- Job: the foot of a short stand that carries a robot hand on a bench, and holds its supply socket.
- Datum: foot face at z = 0, stand axis upright.
- Above: a ring 77 mm outside. Twelve M3 screws come down through it on a 71 mm circle, at 15° and every 30° after, and reach 8.5 mm into this part.
- Below: three M3 screws on a 71 mm circle at 0°, 120° and 240°.
- Supply socket: M16 × 1.5, screwed in from outside at 90°, axis at z = 16. Its 20 mm flange needs a flat seat.
- Inside: a 5 mm lead with a slack loop needs a clear 60 mm bore.
- Height: up to 40 mm.
- Load: 9 N m of bending at the foot.
- Indoors, oil mist. 60 a year.

A round piece with a wide bore is mostly air, so I turn it from 6061-T6 tube and anodise it. The outside follows the 77 mm ring. A 65 mm bore leaves a 6 mm wall, and the 71 mm screw circle runs down its middle with 1.5 mm of metal on each side of an M3 thread.

The top threads are 9.3 mm deep for screws that reach 8.5 mm. The foot threads are 8 mm deep. If one foot screw takes all the bending about the far rim, it pulls 9,000 / 74 = 122 N, which is little for M3.

The socket's seat is a 22 mm spot face, 36.5 mm from the axis. At its edge the round outside still stands 0.4 mm higher, so the flat is a full circle. Behind it at least 4 mm of wall carries the M16 thread. The column is 35.5 mm high.

CAD program (build123d, mm):

```python
"""Column."""

from math import cos, radians, sin, tan
from build123d import *

POINT = 118  # of a drill
PITCH = {1.6: 0.35, 2: 0.4, 2.5: 0.45, 3: 0.5, 4: 0.7, 6: 1}
COLUMN_D = 77
COLUMN_TOP = 35.5
COLUMN_BORE = 65
FOOT_ANGLES = (0, 120, 240)
LID_PCD, LID_ANGLES = 71, range(15, 360, 30)
PLUG_Z = 16
PLUG_M = 16
PLUG_SEAT = 36.5
PLUG_FLANGE = 20
Y = Vector(0, 1, 0)
Z = Vector(0, 0, 1)


def circle_of(pcd, angles):
    return [(pcd / 2 * cos(radians(a)), pcd / 2 * sin(radians(a))) for a in angles]


def on_level(z, spots=((0, 0),)):
    return [(x, y, z) for x, y in spots]


def half_section(*steps):
    """The section of a round piece from (diameter, z) corners."""
    with BuildSketch(Plane.XZ) as section:
        Polygon(*[(d / 2, z) for d, z in steps], align=None)
    return section.sketch


def sink(points, out, steps, mode=Mode.SUBTRACT):
    """A round feature of (diameter, depth) corners at each point of a face that looks toward out."""
    corners = [(0, steps[0][1]), *steps] + ([(0, steps[-1][1])] if steps[-1][0] else [])
    tool = Solid.revolve(Face(Wire.make_polygon([(d / 2, 0, -depth) for d, depth in corners])), 360, Axis.Z)
    add([tool.moved(Location(Plane(p, z_dir=out))) for p in points], mode=mode)


def drill_point(d):
    return d / 2 / tan(radians(POINT / 2))


def bored(points, out, d, depth, lead=0.0):
    """A hole with a flat floor, or one that runs through."""
    sink(points, out, [(d + 2 * lead, 0), (d, lead), (d, depth)] if lead else [(d, 0), (d, depth)])


def tapped(points, out, m, depth):
    """A blind thread; the core hole runs two pitches deeper."""
    core, end = m - PITCH[m], depth + 2 * PITCH[m]
    sink(points, out, [(m, 0), (m, depth), (core, depth), (core, end), (0, end + drill_point(core))])


with BuildPart() as column:
    revolve(half_section((COLUMN_BORE, 0), (COLUMN_D - 1, 0), (COLUMN_D, 0.5), (COLUMN_D, COLUMN_TOP), (COLUMN_BORE, COLUMN_TOP)), Axis.Z)
    tapped(on_level(COLUMN_TOP, circle_of(LID_PCD, LID_ANGLES)), Z, 3, 9.3)
    tapped(on_level(0, circle_of(LID_PCD, FOOT_ANGLES)), -Z, 3, 8)  # for the bench
    bored([(0, PLUG_SEAT, PLUG_Z)], -Y, PLUG_FLANGE + 2, COLUMN_D / 2 - PLUG_SEAT)
    bored([(0, PLUG_SEAT, PLUG_Z)], Y, PLUG_M, PLUG_SEAT / 2)

result = column.part
```
